- Holds one side of a heel loop and of an instep strap on the foot of a walking exoskeleton, on the side toward the other leg.
- Datum: floor under the middle of the foot; x to the rear, z up.
- Foot plate: a vertical edge from z = 30 to 45, with M6 threads at (25, 37.5) and (61, 37.5).
- Heel loop: 3 mm thick, against the post's shoe side, its outer face flush with the foot plate's edge. Its sleeve nuts at (42, 70) and (76, 70) have 7 mm barrels, 5.5 mm long, that start at the loop's inner face.
- Instep strap: on the other side, under an M5 screw into the front nut.
- Load: 100 N from the shoe, upward or sideways, at the nuts' height.
- Used indoors; the other foot swings close by.
- 4 a year, the same piece on left and right feet.

A flat plate does this job, and a flat plate also fits both feet. It is laser-cut from 3 mm 6061, tumbled and anodised.

The thickness follows from the nuts. Loop and post together are 6 mm, so the 5.5 mm barrel ends 0.5 mm below the outer face and the screw clamps the stack instead of bottoming on the barrel. The barrel holes are 7.2 mm, the M6 holes 6.6 mm.

Sideways push is the worst load. The shoe pushes the post away from the foot plate's edge, so it bends at the two M6 screws, 32.5 mm below the nuts. There it is 59.75 mm wide, or 46.55 mm without the two holes, so 100 N × 32.5 mm over 46.55 × 3² / 6 = 69.8 mm³ gives 47 MPa, a fifth of the 240 MPa at which 6061-T6 yields. The outline leans to the rear, from the two lower screws to the two upper ones, and keeps 10 mm round the upper pair. Its corners are rounded by 9 mm, and by 5 mm at the low front.

The part in build123d (millimetres):

```python
"""Inner post. Screwed to the foot plate's inner edge, for heel loop and binding.

Drawn flat, with x to the rear and y up; the origin is the ankle's axis, 50 behind and 128 above the brief's datum.
"""

from build123d import *

ANKLE_X, ANKLE_Z = 50, 128
CLEAR = {3: 3.4, 4: 4.5, 5: 5.5, 6: 6.6, 8: 8.4}
POST_T, POST_TOP = 3, 80
PLATE_Z = 30
PLATE_T = 15
DECK_Z, PLATE_MID = PLATE_Z + PLATE_T, PLATE_Z + PLATE_T / 2
UPRIGHT_SCREWS = 7, 25, 43, 61
POST_SCREWS = UPRIGHT_SCREWS[1::2]
HEEL_BARREL = 7
BINDING_X, BINDING_Z, HEEL_SCREW_X = 42, 70, 76


def outline(*points):
    """A flat shape through corners (x, y) or (x, y, radius)."""
    with BuildSketch() as shape:
        Polygon(*[p[:2] for p in points], align=None)
        for x, y, *radius in points:
            if radius:
                fillet(shape.vertices().sort_by_distance((x, y, 0))[0], radius[0])
    return shape.sketch


def discs(diameter, places):
    with BuildSketch() as shape:
        with Locations(*places):
            Circle(diameter / 2)
    return shape.sketch


def sheet_piece(shape, thickness, *openings):
    with BuildPart() as piece:
        extrude(shape, thickness)
        for opening in openings:
            extrude(opening, thickness, mode=Mode.SUBTRACT)
    return piece.part


def about_ankle(x, z):
    return x - ANKLE_X, z - ANKLE_Z


HEEL_SCREWS = [about_ankle(x, BINDING_Z) for x in (BINDING_X, HEEL_SCREW_X)]

(front, rear), reach = POST_SCREWS, POST_TOP - BINDING_Z
corners_at = [(front - reach, PLATE_Z, 5), (rear + reach, PLATE_Z, 9), (HEEL_SCREW_X + reach, POST_TOP - 2 * reach, 9), (HEEL_SCREW_X + reach, POST_TOP, 9), (BINDING_X - reach, POST_TOP, 9), (front - reach, DECK_Z, 9)]

result = sheet_piece(outline(*[(*about_ankle(x, z), radius) for x, z, radius in corners_at]), POST_T, discs(HEEL_BARREL + 0.2, HEEL_SCREWS),
                   discs(CLEAR[6], [about_ankle(x, PLATE_MID) for x in POST_SCREWS]))
```
